- Tells the user how to open the side cover of a server.
- Lies in a recess of the steel cover: flat floor 63 x 28 mm, 0.5 mm deep, with rounded corners of about 2 mm.
- A 20.5 mm push button rises through the recess, on its long centre line and 18.5 mm from its middle toward the front. It moves in and out and must not rub.
- The next server slides past the cover, so nothing may stand above its surface.
- Handled by service staff; air up to about 50 °C.
- 50,000 a year.

The recess and button set most of the outline; what remains is the film and its gaps. I choose polycarbonate film, which takes print and stands the warmth. It is cut with a steel-rule die, a cheap tool for a flat shape.

At 0.25 thick it fills half of the recess and stays 0.25 below the cover's face, out of the next server's way.

The label is 62 x 27.5. That leaves 0.5 at each end and 0.25 along each side for placing it by hand. Corners of 1.5 mm leave no sharp tip to lift. The hole is 22.0, 0.75 clear of the button all round when the label lies in the middle of the recess. The worst slip is 0.56 (0.5 along and 0.25 across), so the button stays free wherever the label lies in the recess. A 21.0 hole would be too small: with the label against one end, 0.5 off, its edge would reach 0.25 into the button's path. The 22.0 hole still leaves 1.5 of film between the hole and the front end.

CAD program (CadQuery, mm):

```python
"""Panel label."""

import cadquery as cq

LABEL = 0.25
FIELDS = [((85.5, 114), 63, 28), ((204, 135), 91, 71)]
BUTTON_AT, BUTTON_D = (67, 114), 20.5

(y, _), length, height = FIELDS[0]
label = (
    cq.Workplane("XY")
    .rect(length - 1, height - 0.5)
    .extrude(LABEL)
    .edges("|Z")
    .fillet(1.5)
)
button_hole = (
    cq.Workplane("XY")
    .center(BUTTON_AT[0] - y, 0)
    .circle((BUTTON_D + 1.5) / 2)  # clears the button wherever the label lies in the recess
    .extrude(LABEL)
)
label = label.cut(button_hole)

result = label
```
